- A torch slide hangs on a round spigot in a slit clamp. When the clamp is slackened to change the angle, this part must keep the spigot from sliding out.
- Clamp: bore 28 mm; its flat rear face is the datum.
- The spigot's end stands 0.1 mm behind that face. An M6 screw runs down its axis and is tightened fully.
- Behind: a fixed bridge comes within 11 mm of the face, and a 5 mm wire liner crosses the gap, its centre 23 mm below the axis.
- Load when slack: 40 N of weight along the axis, 200 N if someone pulls the torch.
- The spigot turns through 40° by hand.
- 60 a year, outdoors.

A plain disc larger than the bore is enough. At 34 mm across it overlaps the 28 mm bore by 3 mm all round and stays 3.5 mm clear of the liner.

It bears on the spigot's end, which stands 0.1 mm proud. The screw can therefore be fully tight while the disc still clears the clamp, and the angle can be changed without touching it.

The gap behind is needed for the liner, so the M6 head is sunk flush. Its 13.4 mm cone is 3.4 mm deep, which sets the thickness at 4 mm. A tightened M6 presses on that cone with some 8 kN over 108 mm², or 74 MPa. I use 42CrMo4, which keeps the seat true through repeated tightening. It is turned and countersunk from bar, with the rim chamfered. Bare, it would rust outdoors, so it is blackened and oiled.

The part in CadQuery (millimetres):

```python
"""Hub washer. Origin on the axis, at the face that bears on the spigot, 0.1 behind the clamp's rear face; z points away from the clamp."""

import cadquery as cq

CLEAR = {2.5: 2.9, 3: 3.4, 4: 4.5, 5: 5.5, 6: 6.6}
SUNK_HEAD = 2.24  # times the thread, ISO 10642
LEAD_IN = 0.5
HUB_WASHER = (34, 4)

(d, t), head = HUB_WASHER, SUNK_HEAD * 6

result = (
    cq.Workplane("XY")
    .circle(d / 2)
    .extrude(t)
    .edges("%CIRCLE")
    .chamfer(LEAD_IN)
    .faces(">Z")
    .workplane(origin=(0, 0, t))
    .cskHole(CLEAR[6], head, 90)
)
```
